A robot's column turns more than a full circle, and this sliding stop must halt it 187° either side of its middle position; 1,500 are needed a year. Measured from the column's axis and the top of a fixed ledge, the slider runs in a groove 14 wide and 22 deep at 180 mm radius, between polyurethane pads 38 high whose faces stand 39° either side of the ledge's middle, with a fixed guide strip 38 above the ledge from 193 mm radius outward. The column's dog spans 168 to 192 mm radius and ±8°, begins 46 above the ledge and pushes with up to 33 kN; the column's plate passes at 74, and a reducer flange of 162.5 mm radius stands inside.

The stopping angle sets the length. With pads at 39° and a dog of ±8°, a slider of ±s stops the column at 180 + 39 − 8 − 2s, so 187° needs s = 12°.

The body is 37 high, 1 under the guide strip, and spans 169 to 203 mm radius, which clears the reducer by 6.5. A narrower horn rises to 71 inside the strip. It overlaps the dog by 25 and passes 3 below the column's plate. The flat contact is about 16.5 wide, so 33 kN presses with 33,000 / (25 × 16.5) = 80 MPa. Quenched and tempered 42CrMo4 takes that without denting.

A curved tongue, 13.6 wide and 21.6 deep, guides the slider with 0.4 of play. Body, horn and tongue are milled from one bar, so no screw or weld carries the blow. The part is tumbled and blackened.

CAD program (CadQuery, mm):

```python
"""Trailing stop. The column's axis stands at x = 186, y = 0; z = 0 is the top of the ledge."""

import math
import cadquery as cq


def polar(radius, angle):
    return radius * math.cos(math.radians(angle)), radius * math.sin(math.radians(angle))


DOG_RADIUS = 186
SLIDER_WIDTH = 34
SLIDER_HEIGHT = 71
SLIDER_ANGLE = 12
TONGUE_RADIUS, TONGUE_WIDTH, TONGUE_DEPTH = 180, 14, 22
HORN_WIDTH = 24
PAD_HEIGHT = 38


def stop_arc(width, angle, corner, height, radius=DOG_RADIUS):
    """A block along a circle about the column's axis; the circle in the middle of the slider's body, of radius 186, passes through the origin."""

    def point(r, a):
        x, y = polar(r, a)
        return DOG_RADIUS - x, -y

    outer, inner = radius + width / 2, radius - width / 2
    return (
        cq.Workplane("XY")
        .moveTo(*point(outer, -angle))
        .threePointArc(point(outer, 0), point(outer, angle))
        .lineTo(*point(inner, angle))
        .threePointArc(point(inner, 0), point(inner, -angle))
        .close()
        .extrude(height)
        .edges("|Z")
        .fillet(corner)
    )


SLIDER_PLAY = 0.4

body = stop_arc(SLIDER_WIDTH, SLIDER_ANGLE, 2, PAD_HEIGHT - 1)
horn = stop_arc(HORN_WIDTH - 3, SLIDER_ANGLE, 2, SLIDER_HEIGHT, radius=TONGUE_RADIUS + 1)
tongue = stop_arc(
    TONGUE_WIDTH - SLIDER_PLAY, SLIDER_ANGLE - 0.5, 2, -(TONGUE_DEPTH - SLIDER_PLAY), radius=TONGUE_RADIUS
)

result = body.union(horn).union(tongue)
```
